In the gear case at the front of a diesel engine, one loose gear takes the drive from the crankshaft to the water pump and the oil pump. The crank gear has 36 teeth at 164 mm centre distance and each pump gear 20 teeth at 132 mm, all spur gears of module 4 and 20 degrees, 30 mm wide; the gear turns on a bronze bush 55.04 mm outside and 30 mm long, between two thrust faces 30.3 mm apart. The crank runs at 1,500 rpm all day, the pumps take at most 26 and 20 N m, oil comes into the bush's bore from a hole in the fixed stub on which it runs, and 50 gears a year are wanted.

The centre distances settle the tooth count: 2 × 164 / 4 − 36 = 46, and 46 + 20 teeth also give the 132 mm to the pumps. The gear turns at 1,174 rpm.

The pumps load it with (26 + 20) × 46 / 20 = 106 N m, or 1,150 N at the 92 mm pitch radius. Tooth bending is only about 24 MPa, so wear decides the material. Every tooth meshes three times a turn, all day. I use 16MnCr5, hobbed and then case-hardened, with the bore ground last to true it after hardening.

The teeth are thinned by 0.2 mm, as are those of the mating gears, which gives 0.4 mm of backlash. The bore is 55 mm with a small lead at one mouth, so the bush presses in with 0.04 mm of interference. There is no keyway, because nothing drives through the bore. The body is a plain disc 30 mm wide, which leaves 0.3 mm between the thrust faces.

The part in build123d (millimetres):

```python
"""Idler gear."""

import math
from build123d import *

STUB_D = 50
MODULE = 4
BACKLASH = 0.2
GEAR_W = 30
IDLER_TEETH = 46
PX = (1, 0, 0)
PY = (0, 1, 0)
PZ = (0, 0, 1)
BOTH = (-1, 1)
ACROSS = {"X": (Plane.YZ, Vector(PX)), "Y": (Plane.XZ, Vector(PY)), "Z": (Plane.XY, Vector(PZ))}
CUT = Mode.SUBTRACT


def polar(r, angle, centre=(0, 0)):
    return centre[0] + r * math.cos(math.radians(angle)), centre[1] + r * math.sin(math.radians(angle))


def spaced(first, last, count):
    return [first + (last - first) * k / (count - 1) for k in range(count)]


def rounded_edges(points, radii, closed):
    """Lines through the points, with an arc at each corner that has a radius."""
    corners = []
    for k, (p, r) in enumerate(zip(points, radii)):
        if not r:
            corners.append((p, None, p))
            continue
        a, b = (points[k - 1] - p).normalized(), (points[(k + 1) % len(points)] - p).normalized()
        half = math.acos(a.dot(b)) / 2
        corners.append((p + a * (r / math.tan(half)), p + (a + b).normalized() * (r / math.sin(half) - r), p + b * (r / math.tan(half))))
    edges = []
    for k, (start, middle, end) in enumerate(corners):
        if middle is not None:
            edges.append(Edge.make_three_point_arc(start, middle, end))
        after = corners[(k + 1) % len(corners)][0]
        if (closed or k + 1 < len(corners)) and (after - end).length > 1e-6:
            edges.append(Edge.make_line(end, after))
    return edges


def outline(*corners):
    """A closed outline through (u, v) or (u, v, corner radius)."""
    return Face(Wire(rounded_edges([Vector(*c[:2]) for c in corners], [c[2] if len(c) > 2 else 0 for c in corners], True)))


def rect(u0, u1, v0, v1, r=0):
    return outline((u0, v0, r), (u1, v0, r), (u1, v1, r), (u0, v1, r))


def gear_outline(teeth, phase=0, shift=0):
    """Involute spur gear, 20 degrees, with the middle of a tooth at the angle phase."""
    pressure, pitch = math.radians(20), MODULE * teeth / 2
    base, tip, root = pitch * math.cos(pressure), pitch + MODULE * (1 + shift), pitch - MODULE * (1.25 - shift)
    thick = MODULE * (math.pi / 2 + 2 * shift * math.tan(pressure)) - BACKLASH
    rise = MODULE * min(0.5, 0.25 + 5 / teeth)  # of the fillet that the hob leaves
    fillet_top = root + rise
    rolls = spaced(math.sqrt(max(fillet_top / base, 1) ** 2 - 1), math.sqrt((tip / base) ** 2 - 1), 5)
    flank = [(base * math.hypot(1, t), math.degrees(thick / 2 / pitch + math.tan(pressure) - pressure - t + math.atan(t))) for t in rolls]
    foot, land, step, edges = flank[0][1], flank[-1][1], 360 / teeth, []
    spread = math.degrees(0.85 * rise / root)
    for k in range(teeth):
        a = phase + k * step
        for side in BOTH:
            edges.append(Edge.make_spline([Vector(polar(r, a + side * h)) for r, h in flank]))
            edges.append(Edge.make_three_point_arc(*[polar(root + up * rise, a + side * (foot + out * spread)) for up, out in ((1, 0), (0.3, 0.3), (0, 1))]))
            if fillet_top < base:
                edges.append(Edge.make_line(polar(fillet_top, a + side * foot), polar(base, a + side * foot)))
        edges.append(Edge.make_three_point_arc(*[polar(tip, a + h) for h in (-land, 0, land)]))
        edges.append(Edge.make_three_point_arc(*[polar(root, a + h) for h in (foot + spread, step / 2, step - foot - spread)]))
    return Face(Wire(edges))


def pad(axis, start, end, *faces, mode=Mode.ADD):
    """Extrudes outlines along an axis, from start to end."""
    plane, way = ACROSS[axis]
    extrude([face.moved(Location(way * start) * plane.location) for face in faces], amount=end - start, dir=way, mode=mode)


def pocket(axis, start, end, *faces):
    pad(axis, start, end, *faces, mode=CUT)


def turned(axis, *profile, at=(0, 0), mode=Mode.ADD):
    """Revolves a profile of (place along the axis, radius[, corner radius]) about a line through at."""
    plane, way = ACROSS[axis]
    origin = plane.from_local_coords(at)
    section = outline(*profile).moved(Plane(origin, x_dir=way, z_dir=way.cross(plane.x_dir)).location)
    revolve(section, Axis(origin, way), mode=mode)


def seat(axis, mouth, end, d, lead=1, at=(0, 0), through=False):
    """A bore with a lead-in at its mouth, or at both ends."""
    r, inward = d / 2, math.copysign(lead, end - mouth)
    far = [(end - inward, r), (end, r + lead)] if through else [(end, r)]
    turned(axis, (mouth, 0), (mouth, r + lead), (mouth + inward, r), *far, (end, 0), at=at, mode=CUT)


def keyway(key, start, end, d):
    """The keyway through the top of a bore along x."""
    pocket("X", start, end, rect(-key.w / 2, key.w / 2, 0, d / 2 + key.hub))


teeth = IDLER_TEETH
bore = STUB_D + 5
key = None
phase = 0

with BuildPart() as part:
    pad("X", 0, GEAR_W, gear_outline(teeth, phase))
    seat("X", 0, GEAR_W, bore, 0.5)
    if key:
        keyway(key, 0, GEAR_W, bore)

result = part.part
```
